End cover under a flying robot's hull, which also carries a tow handle.

Origin at the hull's middle: x across, y toward this end, z toward the underside.
- Deck: outer face at z = 22, ends at y = 227. M4 threads in a beam below it at (±32, 218); M4 bolt heads stand on it at (±66, 218).
- Belly hatch: 172 mm wide, 3 mm thick, outer face z = 120, ends at y = 156.8, M3 screws at (±65, 149).
- Side shells: their walls lie at 45° on x + y = 231, with inner faces 2.7 mm behind that plane. M3 screws at (±102, 129, 103).
- Trim strips, 11.2 × 96.5 mm, lie in that inner plane, centred at (±90, 137, 70).
- Handle: bar 23 × 112 mm along x at y = 204, z = 77, M4 thread in each end, at least 35 mm of hand room behind. Pull 100 N.
- Outside limits: 172 mm wide between the shells, y = 238, z = 120.
- UL 94 V-0; 12 a year.

Five neighbours meet here at different angles, and only 12 are needed a year, so it is printed in nylon powder as one piece. PA12's flame-retardant grade is rated V-0, which must be shown to hold at this wall's thickness.

The skin is 2.4 mm thick. From the hatch's end it slopes up at 30° to the front. A recess 112 mm wide splits it into two cheeks with the handle between them. The recess's back wall is at y = 154, which leaves 38.5 mm behind the bar.

Each cheek has a solid boss, with 6 mm of nylon between screw head and bar. The pull goes down to a 4 mm foot on the deck. 100 N at 55 mm above it, tipping over the deck's end 9 mm from the screws, loads each M4 with about 305 N. Two 8 mm holes in the foot clear the deck's bolt heads.

A ledge at z = 117 carries the hatch flush. Tabs reach behind the side shells, with a boss for a threaded insert in each, and the trim strips are bonded to them.

CAD program (build123d, mm):

```python
"""Chin."""

import math
from build123d import *

PLAY = 0.2  # round printed pieces
CLEAR = {2: 2.4, 2.5: 2.9, 3: 3.4, 4: 4.5, 5: 5.5}
HULL_Z = 120
DIAGONAL = 231
SPINE_X, SPINE_Y, SPINE_R, WALL, COVER_T = 86, 233, 27, 2.4, 3
FACE_R = DIAGONAL / math.sqrt(2)  # from the middle to a slanted wall
SPINE_SIDE = (2 * SPINE_X - DIAGONAL) / math.sqrt(2)  # where that wall meets this cover's side, along the wall
BELLY_SCREW = (65, 149)
SHELL_SCREW = (-19, 103)
TAB_W = 30
CHIN_Y, CHIN_ANGLE, RECESS_X, RECESS_Y = 157, 30, 56, 154
HANDLE_Y = 204
HANDLE_Z = 77
BEAM_BACK = 206
BEAM_Z = 20
BEAM_SCREW = (32, 218)
BEAM_BOLT = (66, 218)
FOOT_T = 4
DECK_T = 2
DECK_Z = BEAM_Z + DECK_T


def polar(radius, angle, z=0):
    return Vector(radius * math.cos(math.radians(angle)), radius * math.sin(math.radians(angle)), z)


def frame(origin, z_dir, x_dir=None):
    return Plane(origin=origin, x_dir=x_dir, z_dir=z_dir).location


def facing(points, way):
    """Frames on the given points whose z points out of the work."""
    return [frame(point, way) for point in points]


def polygon(points, plane=Plane.XY, round_at=()):
    """A closed outline; round_at pairs a corner's number with its radius."""
    with BuildSketch() as outline:
        Polygon(*points, align=None)
        for index, radius in round_at:
            fillet(outline.vertices().sort_by_distance((*points[index], 0))[0], radius)
    return plane * Face(outline.face().outer_wire())


def rounded(size, radius, plane=Plane.XY, at=(0, 0), inset=0):
    with BuildSketch() as outline:
        with Locations(at):
            RectangleRounded(size[0] - 2 * inset, size[1] - 2 * inset, min(radius, min(size) / 2 - 0.01) - inset)
    return plane * outline.face()


def rise(face, way, mode=Mode.ADD):
    """Extrudes an outline by a vector."""
    extrude(face, amount=Vector(way).length, dir=Vector(way).normalized(), mode=mode)


def block(x, y, z, mode=Mode.ADD):
    with Locations((min(x), min(y), min(z))):
        Box(abs(x[1] - x[0]), abs(y[1] - y[0]), abs(z[1] - z[0]), align=Align.MIN, mode=mode)


def rounds(frames, d, length, mode=Mode.ADD):
    """A cylinder from each frame along its -z."""
    with Locations(*frames):
        Cylinder(d / 2, length, align=(Align.CENTER, Align.CENTER, Align.MAX), mode=mode)


def holes(frames, d, depth):
    rounds(frames, d, depth, Mode.SUBTRACT)


def insert_holes(frames, thread):
    holes(frames, thread + 1, 2 * thread + 1.5)


UP = (0, 0, 1)
OUT, ALONG = polar(1, 45), polar(1, -45)


def diagonal(out, along, z=0):
    return OUT * out + ALONG * along + Vector(0, 0, z)


def wall_frame(along, z, depth=0):
    """On the hull's slanted wall, z outward."""
    return frame(diagonal(FACE_R - depth, along, z), OUT, ALONG)


TAB_DEPTH = 0.3 + WALL


def spine_end(inset):
    return rounded((2 * SPINE_X, 2 * SPINE_Y), SPINE_R, Plane.XY.offset(BEAM_Z + PLAY), inset=inset)


def spine_end_fittings():
    """A foot on the deck, and a tab behind each side shell"""
    with BuildPart() as fittings:
        with BuildPart():
            start, end = SPINE_SIDE - 1, SPINE_SIDE + TAB_W
            tab = [diagonal(FACE_R - depth, along) for depth, along in ((TAB_DEPTH, start), (TAB_DEPTH, end), (TAB_DEPTH + WALL, end), (TAB_DEPTH + WALL, start))]
            rise(polygon([(p.X, p.Y) for p in tab], Plane.XY.offset(DECK_Z)), (0, 0, HULL_Z - COVER_T - DECK_Z))
            block((SPINE_X - 5, SPINE_X - 0.5), (DIAGONAL - SPINE_X - 4, DIAGONAL - SPINE_X + 2), (DECK_Z, HULL_Z - COVER_T))
            seat = wall_frame(*SHELL_SCREW, TAB_DEPTH)
            rounds([seat], 9, 9)
            insert_holes([seat], 3)
            mirror(about=Plane.YZ)
        with BuildPart():
            rise(Pos(0, 0, DECK_T - PLAY) * spine_end(1), (0, 0, FOOT_T))
            block((-SPINE_X, SPINE_X), (BEAM_BACK, SPINE_Y), (0, HULL_Z), Mode.INTERSECT)
            holes([Pos(side * BEAM_BOLT[0], BEAM_BOLT[1], DECK_Z + FOOT_T) for side in (1, -1)], 8, FOOT_T)
    return fittings.part


DECK_NOTCH = DIAGONAL - SPINE_X + 3
FOOT_SCREWS = [Vector(x, BEAM_SCREW[1], DECK_Z + FOOT_T) for x in (BEAM_SCREW[0], -BEAM_SCREW[0])]
HANDLE_SEAT = RECESS_X + 6

top, slope = HULL_Z - COVER_T, math.radians(CHIN_ANGLE)

def chin(inset):
    with BuildPart() as solid:
        rise(spine_end(inset), (0, 0, HULL_Z - BEAM_Z - PLAY))
        split(bisect_by=Plane((0, CHIN_Y, HULL_Z), z_dir=(0, math.sin(slope), math.cos(slope))).offset(-inset), keep=Keep.BOTTOM)
        block((-RECESS_X - inset, RECESS_X + inset), (RECESS_Y - inset, SPINE_Y), (0, HULL_Z), Mode.SUBTRACT)
    return solid.part

with BuildPart() as piece:
    add(chin(0))
    add(chin(WALL), mode=Mode.SUBTRACT)
    block((-SPINE_X, SPINE_X), (DIAGONAL - SPINE_X, SPINE_Y), (0, HULL_Z), Mode.INTERSECT)
    rise(Pos(0, 0, -BEAM_Z - PLAY) * spine_end(WALL), (0, 0, DECK_Z), Mode.SUBTRACT)
    block((-SPINE_X, SPINE_X), (0, DECK_NOTCH), (0, DECK_Z), Mode.SUBTRACT)
    block((-RECESS_X, RECESS_X), (RECESS_Y, BEAM_BACK), (DECK_Z, DECK_Z + FOOT_T))
    block((1 - SPINE_X, SPINE_X - 1), (BELLY_SCREW[1] - 4, CHIN_Y + 3), (top - 9, top - 0.5))
    block((1 - SPINE_X, SPINE_X - 1), (BELLY_SCREW[1] - 4, CHIN_Y), (top - 1, top))
    block((-SPINE_X, SPINE_X), (0, CHIN_Y), (top, HULL_Z), Mode.SUBTRACT)
    block((-RECESS_X, RECESS_X), (RECESS_Y, SPINE_Y), (top - 9, top), Mode.SUBTRACT)
    add(spine_end_fittings())
    for side in (1, -1):
        seat = frame((side * SPINE_X, HANDLE_Y, HANDLE_Z), (side, 0, 0))
        rounds([seat * Pos(0, 0, -2.2)], 13, SPINE_X - RECESS_X - 2.2)
        holes([seat], 8, SPINE_X - HANDLE_SEAT)
        holes([seat], CLEAR[4], SPINE_X - RECESS_X)
    holes(facing(FOOT_SCREWS, UP), CLEAR[4], FOOT_T)
    insert_holes(facing([(x, BELLY_SCREW[1], top) for x in (BELLY_SCREW[0], -BELLY_SCREW[0])], UP), 3)

result = piece.part
```
